- The soft surface under the sailor's palm on a winch handle's turning knob.
- Sits on a rigid ASA dome for good. Datum: the dome's lower edge, z = 0.
- Dome's outside diameter: 56.6 mm at z 2.7, 54.6 at z 9, 48 at z 14.6 and 35.6 at z 17.5.
- At z 2.7 the dome has a step out to 61 mm, which stays bare and must run on flush. A 0.5 mm fillet fills the step's inner corner.
- A hard plug, 35.2 mm across, fills the top from z 17.5 and must come out without catching.
- The palm pushes with 250 N, down or sideways, often wet or gloved.
- It must not peel, slip round or harden in salt spray and sun.
- 8,000 a year.

A wet palm needs a soft, tough skin, and a loose cap could slip or peel. I therefore mould black TPU straight over the dome. The dome also holds it to size while it cools.

The skin is about 2 to 3 mm thick. At the bottom it meets the step at the full 61 mm, so the hand feels no edge and the skin ends on a firm shoulder instead of a thin feather. From there the crown curves up and inward in one sweep.

At the top a lip rolls over with a 1.4 mm radius and ends at 35.8 mm across. That leaves about 0.3 mm round the plug, and 0.2 mm at its foot, where the hole narrows to 35.6 mm, so the plug comes out without dragging the soft edge with it.

CAD program (CadQuery, mm):

```python
"""Cap cover."""

import cadquery as cq

DOME = ((-0.08, 1), (-1, 0.3))  # directions of the cap's outlines at the rim and at the plug
knob_d = 61
band_h = 2.7
cap_crown, cover_lip, lip_round = [(29.3, 10), (26.3, 15.8), (19.4, 19.6)], (17.9, 18.7), 1.4
corner_r = 0.5
ledge_z = 17.5
core_outside = [(28.3, band_h), (27.3, 9), (24, 14.6), (17.8, ledge_z)]

inside = cq.Edge.makeSpline([cq.Vector(*p) for p in core_outside], [cq.Vector(*d) for d in DOME])

# the corner's arc meets the inside where its centre lies corner_r above the rim
low, high = 0.0, 0.5
for _ in range(40):
    middle = (low + high) / 2
    if inside.positionAt(middle).y - corner_r * inside.tangentAt(middle).x < band_h + corner_r:
        low = middle
    else:
        high = middle
corner_x = inside.positionAt(low).x + corner_r * inside.tangentAt(low).y
inside = inside.trim(inside.paramAt(low), inside.paramAt(1.0))
corner = cq.Edge.makeTangentArc(
    cq.Vector(corner_x, band_h), cq.Vector(-1, 0), inside.startPoint()
)

lip = cq.Workplane("XY").moveTo(*cap_crown[-1]).radiusArc(cover_lip, -lip_round).val()

section = (
    cq.Sketch()
    .spline([(knob_d / 2, band_h), *cap_crown], DOME, False)
    .edge(lip)
    .segment(cq.Vector(*cover_lip), inside.endPoint())
    .edge(inside)
    .edge(corner)
    .segment((corner_x, band_h), (knob_d / 2, band_h))
    .assemble()
)

cover = cq.Workplane("XZ").placeSketch(section).revolve(360, (0, 0, 0), (0, 1, 0))

result = cover
```
